On a folding drone, a ring on the deck swings each rotor boom through 90° by way of this part, and in flight it holds the boom open against the motor's torque, with up to 190 N of push or pull. It joins two upright journals, 200 mm apart, each 6.96 mm in diameter and 5.4 mm long between a shoulder below and a 9 mm washer above. At the ring's end a fixed tray edge passes 8 mm from the journal's axis at the same height. It works outdoors in rain, is moved by hand, and 40 are made each year.

A straight flat bar with an eye at each end carries the load along its middle. I cut it from 5 mm 7075-T6 plate, which leaves 0.4 mm of end play on the journals.

Push decides the section. A bar 10 × 5 mm and 200 mm long buckles at about π² × 71,000 × 104 / 200² = 1.8 kN, nine times the load. The eyes are 14 mm across. Their edge then passes the tray with 1 mm to spare, and the 3.5 mm of metal on each side of the hole sees only 5 MPa. Fillets of 10 mm blend eye and bar.

The distance between the holes sets the boom's angle. The outline is laser-cut, and both 7 mm holes are then reamed in one jig, so that all four booms of a drone open alike.

The model, in CadQuery:

```python
"""Fold link."""

import cadquery as cq

LINK_L = 200
LINK_T = 5
LINK_W = 10
LINK_EYE = 7
LINK_HOLE = 7

result = (
    cq.Workplane("XY")
    .box(LINK_L, LINK_W, LINK_T, centered=(False, True, False))
    .pushPoints([(0, 0), (LINK_L, 0)])
    .circle(LINK_EYE)
    .extrude(LINK_T)
    .edges("|Z")
    .filter(lambda e: abs(abs(e.Center().y) - LINK_W / 2) < 0.01)
    .fillet(10)
    .faces(">Z")
    .workplane(origin=(0, 0, LINK_T))
    .pushPoints([(0, 0), (LINK_L, 0)])
    .hole(LINK_HOLE)
)
```
